- Carries a soft beating bell above a base, and houses eight muscle lines and their pulleys in gas at up to 0.1 bar: 4 % hydrogen in nitrogen and air. It burns without flame on the muscle wires, inside their tubes, at 120 to 140 C, and leaves water.
- Datum: centre of the base's top.
- Base: M3 screws at radius 79.5 mm, every 90 degrees from 0. Two lines start at each, at radius 72, 2.1 mm to either side. Round each pair a gasket of 12 x 7.2 mm, 0.5 mm proud of the base, seals against the foot.
- Each line is a 2.4 mm tube, straight for about 108 mm, then bent at 16 mm radius toward its pulley. It is bonded in along its length.
- Pulley carrier: 47.6 mm across, 14.5 high, standing at height 114 on two 4 mm pegs at radius 11, at 0 and 180 degrees.
- Cap: seated at height 129 on an O-ring of 52 x 2 mm, with four M3 screws, every 90 degrees from 55.5, and two pegs, at 10.5 and 190.5 degrees, all at radius 33.
- Eight strings leave every 45 degrees from -12, at radius 29.3, height 122, falling 21.6 degrees, through soft seals that taper from 4.6 to 4 mm, pressed into 4 mm seats. Above each, a 0.3 mm cord hangs at radius 32.
- The bell's edge closes to radius 63 at height 64.
- Loads: 100 N down; 50 N sideways, at height 126 or through the cap at 179.
- Fresh water; 5 a year.

Eight curved bores under an overhanging hub rule out milling, and five a year rule out a mould. I sinter hub, legs and foot pads as one piece in PA12, where loose powder supports everything, and dip it in epoxy. The resin would stay in the small holes, so I blow bores and ports clear while it is wet, and drill out the 0.8 mm cord holes once it has set.

Four legs take two lines each. They lean 20 degrees, so that at height 64 their backs are at radius 52, clear of the closing bell. The bores are 3.2 mm for a 2.4 mm tube, which lets powder out and epoxy in, and still leaves 1 mm between neighbours. Each has a 1.6 mm port in the leg's flank for the epoxy needle.

Sideways, 50 N is 12.5 N a leg. Over 75 mm to the gusset that gives 940 N mm, about 15 MPa in a slim leg.

The hub is 60 mm across, with a 48 mm chamber and the ring's groove in the wall between. Cap screws enter from below through lugs. The seal seats open outward, so seals can be changed with the cap on.

The model, in build123d:

```python
"""Frame. Hub, legs and pads in one print; the origin lies between the pads, on their undersides."""

import math
from build123d import *

FIT = 0.2  # play on each side of a printed seat
LEAD_IN = 0.5
BELL_D, APEX_H, SEAM_H, DOME_R = 164, 140, 82, 67
BELL_WALL = 3  # Shore 00-10, about 56 kPa
LAP_T = 0.5
RIBS, RIB_AZ, RIB_T = 8, 15, 0.1
BOND = 0.1  # film of silicone adhesive on ribs and flap
BEND_ANGLE, RIB_RANGE = 28, 18
GUIDE_ANGLES = (36, 48, 60)
GUIDE_OFFSETS = (10.5, 9.5, 7.5)
STRING_D = 0.38
STAY_HOLE = 0.8
STAY_R, STAY_LUG_H, STAY_LUG_T, STAY_LUG_W = 32, 125.8, 2, 4  # its lug on the hub
LEGS, LEG_AZ, LEG_R, LEAN = 4, 27, 75.5, 20  # the radius is that of their backs, at the base
LEG_TAPER_H, LEG_TOP_W, LEG_BACK_R = 80, 10, 4
LEG_SECTIONS = (("channel", 15, 12, 8.5), ("oval", 16, 11, 8.5), ("plain", 13, 10, 7.5), ("plain", 13, 10, 7.5))  # width at the foot and at LEG_TAPER_H, and depth
CHANNEL_LIP, CHANNEL_DEPTH, CHANNEL_HEIGHTS = 1.3, 2.5, (5, 79)
PAD_END_R, PAD_T, FOOT_SCREW_R = 83, 4.5, 79.5
HUB_R, HUB_BOTTOM_H, HUB_TOP_H, HUB_CHAMFER = 30, 111, 129, 2.5
CHAMBER_R, FLOOR_H, PEG_R, PEG_D, PEG_HEIGHT = 24, 114, 11, 4, 3
CAP_SCREWS, CAP_SCREW_R, LUG_R, LUG_DEPTH = 4, 33, 4, 8
GUSSET_H, GUSSET_R, GUSSET_W, BRACE_D = 75, 16, 8, 7
LINER_R = 72
LINER_Y = 2.1
LINER_D = 2.4
LEG_BORE = 3.2  # room for the powder to leave, for the liner to slide and for the epoxy to flow
POTTING_S, POTTING_D = 94, 1.6  # the port for the epoxy's needle lies under the bell
LINER_FOOT_S = 0.5
CORNER_S = 113
LINER_BEND_R = 16
GROOVE_ROOT_D = 6.8
PULLEY_TOP_R = 19.5
PULLEY_TOP_H = 125.9
GLAND_L = 3
GLAND_SEAT_D = 4
GLAND_REACH = 10.5
STRING_EXIT_D = 2.8
CAP_R = 29
CORD, RING_GROOVE_W, RING_GROOVE_DEPTH = 2, 2.6, 1.5  # rings of 50 Shore A, which printed covers can keep squeezed
CAP_RING = 52
M3_CLEAR = 3.4
BUTTON_D = 5.7
UP = (Align.CENTER, Align.CENTER, Align.MIN)
DOWN = (Align.CENTER, Align.CENTER, Align.MAX)


def sin(angle):
    return math.sin(math.radians(angle))


def cos(angle):
    return math.cos(math.radians(angle))


def turned(point, azimuth):
    return Vector(point).rotate(Axis.Z, azimuth)


RIB_PITCH = 360 / RIBS
DOME_H = APEX_H - DOME_R
CROWN_R = BELL_D / 2 - math.sqrt((DOME_R + LAP_T) ** 2 - (SEAM_H - DOME_H) ** 2)
LINING_R = DOME_R - BELL_WALL
WRAP_R = (GROOVE_ROOT_D + STRING_D) / 2


def lining(angle, depth=0):
    """Radius and height of a point that lies so deep under the bell's inside."""
    return Vector(CROWN_R + (LINING_R - depth) * sin(angle), DOME_H + (LINING_R - depth) * cos(angle))


def strip(angle, depth=0):
    """Radius and height of a point that lies so deep under a rib's outer face."""
    return lining(angle, BOND + depth)


def upright(point):
    """A radius and height as a point in the plane XZ."""
    return Vector(point.X, 0, point.Y)


def on_rib(angle):
    """The place of a guide or an anchor, on the rib's outer face; x runs toward the tip, and z outward."""
    return Pos(upright(strip(angle))) * Rot(0, angle, 0)


def under_rib(angle, offset, along=0):
    """A point of a guide or an anchor, so far under the strip."""
    return (on_rib(angle) * Pos(along, 0, -RIB_T - offset)).position


PULLEY_TOP = Vector(PULLEY_TOP_R, 0, PULLEY_TOP_H)
BEND_AXIS = Axis(upright(strip(BEND_ANGLE)), (0, 1, 0))
FIRST_EYE = under_rib(GUIDE_ANGLES[0], GUIDE_OFFSETS[0])
STRING_WAY = (BEND_AXIS.position + (FIRST_EYE - BEND_AXIS.position).rotate(Axis.Y, RIB_RANGE / 2) - PULLEY_TOP).normalized()
GLAND_FACE = PULLEY_TOP + STRING_WAY * GLAND_REACH
LEG_WAY = Vector(-sin(LEAN), 0, cos(LEAN))
CAP_PEG_AZ = RIB_AZ + RIB_PITCH / 2 - LEG_AZ
CAP_SCREW_AZ = CAP_PEG_AZ + RIB_PITCH
CAP_SCREW_PLACES = PolarLocations(CAP_SCREW_R, CAP_SCREWS, CAP_SCREW_AZ).locations
CAP_PEG_PLACES = PolarLocations(CAP_SCREW_R, 2, CAP_PEG_AZ).locations


class MuscleLine:
    """One muscle line in the frame's coordinates, from the base's top to the gland.

    The liner curves from the leg toward the pulley, which leans so that its plane holds the string's way in and its way out."""

    def __init__(self, number):
        self.azimuth = RIB_AZ - LEG_AZ + number * RIB_PITCH
        leg, side = number // 2 * 360 / LEGS, 1 if number % 2 else -1
        self.liner = Plane(turned((LINER_R, side * LINER_Y, 0), leg), turned((cos(LEAN), 0, sin(LEAN)), leg), turned(LEG_WAY, leg))
        self.corner = self.liner.offset(CORNER_S).origin
        top, out = turned(PULLEY_TOP, self.azimuth), turned(STRING_WAY, self.azimuth)
        down = (self.corner - top - out * (self.corner - top).dot(out)).normalized()
        self.pulley = Plane(top + down * WRAP_R, out, down.cross(out))
        corner = self.pulley.to_local_coords(self.corner)
        self.wrap_start = math.degrees(math.atan2(corner.Y, corner.X) - math.acos(WRAP_R / corner.length)) % 360
        self.run = self.wrap(self.wrap_start)[0] - self.corner
        self.passage = Plane(self.corner, z_dir=self.run)
        self.gland = Plane(turned(GLAND_FACE, self.azimuth), z_dir=out)
        up = self.liner.z_dir
        self.bend_angle = up.get_angle(self.run)
        self.bend_reach = LINER_BEND_R * sin(self.bend_angle / 2) / cos(self.bend_angle / 2)
        self.foot = Plane(self.liner.offset(LINER_FOOT_S).origin, self.run - up * self.run.dot(up), up)
        self.potting = Plane(self.liner.offset(POTTING_S).origin, z_dir=self.liner.y_dir * side)
        self.stay_lug = Rot(0, 0, self.azimuth) * Pos(STAY_R, 0, STAY_LUG_H + STAY_LUG_T)

    def wrap(self, angle):
        """A point of the string in the pulley's groove, and its direction toward the rib."""
        x, y = self.pulley.x_dir, self.pulley.y_dir
        return self.pulley.origin + (x * cos(angle) + y * sin(angle)) * WRAP_R, x * sin(angle) - y * cos(angle)


LINES = [MuscleLine(k) for k in range(RIBS)]


def leg_back(height):
    return LEG_R - height * sin(LEAN) / cos(LEAN)


def leg_with_pad(kind, foot_width, width, depth):
    """One leg with its pad and the gusset under the hub, along +x."""
    with BuildPart() as leg:
        for height, across in ((0, foot_width), (LEG_TAPER_H, width), (HUB_TOP_H - RING_GROOVE_DEPTH - LEAD_IN, LEG_TOP_W)):
            with BuildSketch(Plane((leg_back(height) - depth / 2, 0, height))) as section:
                if kind == "oval":
                    Ellipse(across / 2, depth / 2, rotation=90)
                else:
                    Rectangle(depth, across)
                    fillet(section.vertices().group_by(Axis.X)[-1], LEG_BACK_R)
        loft(ruled=True)
        with BuildSketch() as pad:
            with Locations((PAD_END_R, 0)):
                Rectangle(PAD_END_R - LEG_R + depth + FIT, foot_width + 2 * FIT, align=(Align.MAX, Align.CENTER))
            fillet(pad.vertices().group_by(Axis.X)[-1], 2)
        extrude(amount=PAD_T)
        with BuildSketch(Plane.XZ):
            top = HUB_BOTTOM_H + HUB_CHAMFER / 2
            Polygon((leg_back(GUSSET_H) - depth / 2, GUSSET_H), (leg_back(top) - depth / 2, top), (GUSSET_R, top), align=None)
        extrude(amount=GUSSET_W / 2, both=True)
        if kind == "channel":
            for height in CHANNEL_HEIGHTS:
                half = (foot_width + (width - foot_width) * height / LEG_TAPER_H) / 2 - CHANNEL_LIP
                radius = (half**2 + CHANNEL_DEPTH**2) / (2 * CHANNEL_DEPTH)
                with BuildSketch(Plane((leg_back(height) - depth + CHANNEL_DEPTH - radius, 0, height))):
                    Circle(radius)
            loft(ruled=True, mode=Mode.SUBTRACT)
        with Locations((FOOT_SCREW_R, 0, PAD_T)):
            Cylinder(M3_CLEAR / 2, PAD_T, align=DOWN, mode=Mode.SUBTRACT)
    return leg.part


def ring_groove(bore, height):
    with BuildSketch(Plane.XY.offset(height)) as groove:
        Circle((bore + CORD + RING_GROOVE_W) / 2)
        Circle((bore + CORD - RING_GROOVE_W) / 2, mode=Mode.SUBTRACT)
    return groove.sketch


def conduit(line, section, nose):
    """A section carried along a liner's course: from the foot up the leg, round a wide bend toward +x, and on for the nose."""
    straight = CORNER_S - LINER_FOOT_S - line.bend_reach
    bend_axis = Axis((LINER_BEND_R, 0, straight), (0, 1, 0))
    bend_start = Pos(0, 0, straight) * section
    with BuildPart() as course:
        extrude(section, amount=straight)
        revolve(bend_start.faces(), bend_axis, line.bend_angle)
        extrude(bend_start.rotate(bend_axis, line.bend_angle), amount=nose - line.bend_reach)
    return course.part


def peg():
    Cone(PEG_D / 2, PEG_D / 2 - FIT, PEG_HEIGHT, align=UP)


legs = [Rot(0, 0, k * 360 / LEGS) * leg_with_pad(*section) for k, section in enumerate(LEG_SECTIONS)]
with BuildSketch() as bore:
    Circle(LEG_BORE / 2)
bores = [line.foot.location * conduit(line, bore.sketch, line.run.length) for line in LINES]
with BuildPart() as frame:
    with Locations((0, 0, HUB_BOTTOM_H)):
        Cylinder(HUB_R, HUB_TOP_H - HUB_BOTTOM_H, align=UP)
    chamfer(frame.edges().sort_by(Axis.Z)[0], HUB_CHAMFER)
    add(legs)
    for line in LINES:
        with Locations(line.passage):
            Cylinder(BRACE_D / 2, line.run.length, align=UP)

    # Lugs for the cap: its screws enter from below, and two pegs locate it
    with Locations((0, 0, HUB_TOP_H - LUG_DEPTH)), Locations(*CAP_SCREW_PLACES, *CAP_PEG_PLACES):
        with Locations((-LUG_R / 2 - 0.5, 0)):
            Box(LUG_R + 1, 2 * LUG_R, LUG_DEPTH, align=UP)
        Cylinder(LUG_R, LUG_DEPTH, align=UP)
    with Locations((0, 0, HUB_TOP_H - LUG_DEPTH)), Locations(*CAP_SCREW_PLACES):
        Cylinder(M3_CLEAR / 2, LUG_DEPTH, align=UP, mode=Mode.SUBTRACT)
        Cylinder(BUTTON_D / 2 + 2 * FIT, HUB_TOP_H - LUG_DEPTH - HUB_BOTTOM_H, align=DOWN, mode=Mode.SUBTRACT)
    with Locations((0, 0, HUB_TOP_H)), Locations(*CAP_PEG_PLACES):
        peg()

    # Over each gland, a lug for the rib's stay; the cap shuts the stay's crimp in
    with Locations(*(line.stay_lug for line in LINES)):
        Box(STAY_R - CAP_R, STAY_LUG_W, STAY_LUG_T, align=(Align.MAX, Align.CENTER, Align.MAX))
        Cylinder(STAY_LUG_W / 2, STAY_LUG_T, align=DOWN)
        Cylinder(STAY_HOLE / 2, STAY_LUG_T, align=DOWN, mode=Mode.SUBTRACT)

    # Pulley chamber, with two pegs that clock the carrier
    with Locations((0, 0, FLOOR_H)):
        Cylinder(CHAMBER_R, HUB_TOP_H - FLOOR_H, align=UP, mode=Mode.SUBTRACT)
        with PolarLocations(PEG_R, 2):
            peg()
    with Locations((0, 0, HUB_TOP_H)):
        Cone(CHAMBER_R - LEAD_IN, CHAMBER_R + LEAD_IN, 2 * LEAD_IN, align=DOWN, mode=Mode.SUBTRACT)
    extrude(ring_groove(CAP_RING, HUB_TOP_H), amount=-RING_GROOVE_DEPTH, mode=Mode.SUBTRACT)

    # For each muscle: the liner's bore with its potting port in the leg's flank, and the gland's seat, which opens outward
    add(bores, mode=Mode.SUBTRACT)
    for line in LINES:
        with Locations(line.liner):
            Cone(LEG_BORE / 2 + LEAD_IN, LEG_BORE / 2 - FIT, LINER_D, mode=Mode.SUBTRACT)
        with Locations(line.potting):
            Cylinder(POTTING_D / 2, LEG_TOP_W / 2, align=UP, mode=Mode.SUBTRACT)
        with Locations(line.gland):
            Cone(GLAND_SEAT_D / 2, GLAND_SEAT_D / 2 + 2 * LEAD_IN, GLAND_L, align=UP, mode=Mode.SUBTRACT)
            Cylinder(GLAND_SEAT_D / 2, GLAND_L, align=DOWN, mode=Mode.SUBTRACT)
            Cylinder(STRING_EXIT_D / 2, GLAND_REACH, align=DOWN, mode=Mode.SUBTRACT)

result = frame.part
```
